- Holds a small vacuum valve above a base plate, so that its port lines up with a hole in the cabinet's rear wall.
- Datum: top of the base plate, straight under the valve's middle; y points to the rear wall.
- Valve: body 24 × 30 × 24 mm (x, y, z), its middle at z = 70. Its left face, at x = -12, has M4 threads at y = -9, z = 62 and y = 9, z = 78. Valve and fittings weigh about 0.2 kg.
- Base plate: M4 threads at x = 7.7, y = -27 and 9.
- The cabinet's bottom flange lies on the base from y = 18 to the rear wall.
- The user pushes the site's hose onto the valve's barb from behind, along y.
- Dry inside the cabinet; 150 a year.

The weight is trivial, about 2 N. The real load is the hand that pushes the hose on, and it acts along y. So the bracket's upright wall stands parallel to y and takes the push edgewise. At 50 mm wide and 2.28 mm thick it is (50 / 2.28)² = 480 times stiffer that way than across the sheet.

One fold is enough: a wall 84 mm high and a foot 32 mm long, laser-cut from 5052 aluminium, which bends well. The foot turns in under the valve. Its screws go in before the valve does.

The valve sits 9 mm behind the middle of the wall. A bracket centred on it would reach y = 25 and lie on the cabinet's flange; this one ends at y = 16, 2 mm before it.

All four holes are 4.5 mm, which leaves M4 screws a little play for lining up the port.

The part in CadQuery (millimetres):

```python
"""Vacuum bracket. The origin lies on the base plate, at the wall's outer face and the middle of its width: x = -14.28, y = -9 from the brief's datum."""

import cadquery as cq

BRACKET_T, BRACKET_R = 2.28, 3
CLEAR = {2.5: 2.9, 3: 3.4, 4: 4.5, 5: 5.5, 6: 6.6, 8: 8.4}
BRACKET_HOLES = [(22, -18), (22, 18)]  # from the bend, along it
VACUUM_AT, VACUUM_BODY = (-110, 127, 70), (24, 30, 24)  # the valve's middle, with x and y in the whole machine and z over the base; its body
VACUUM_BRACKET, VACUUM_HOLES = (32, 50, 84), [(-9, -8), (9, 8)]
VACUUM_BRACKET_AT = (VACUUM_AT[0] - VACUUM_BODY[0] / 2 - BRACKET_T, VACUUM_AT[1] - 9)


def shifted(at, points):
    return [(at[0] + x, at[1] + y) for x, y in points]


size = VACUUM_BRACKET
wall_holes = shifted((VACUUM_AT[1] - VACUUM_BRACKET_AT[1], VACUUM_AT[2]), VACUUM_HOLES)
d = CLEAR[4]

foot, wide, high = size
bracket = (
    cq.Workplane("XZ")
    .polyline([(0, high), (0, 0), (foot, 0), (foot, BRACKET_T), (BRACKET_T, BRACKET_T), (BRACKET_T, high)])
    .close()
    .extrude(wide / 2, both=True)
    .edges(cq.selectors.NearestToPointSelector((0, 0, 0)))
    .fillet(BRACKET_R + BRACKET_T)
    .edges(cq.selectors.NearestToPointSelector((BRACKET_T, 0, BRACKET_T)))
    .fillet(BRACKET_R)
)
foot_drills = cq.Workplane("XY").pushPoints(BRACKET_HOLES).circle(d / 2).extrude(2 * BRACKET_T, both=True)
wall_drills = cq.Workplane("YZ").pushPoints(wall_holes).circle(d / 2).extrude(2 * BRACKET_T, both=True)

result = bracket.cut(foot_drills).cut(wall_drills)
```
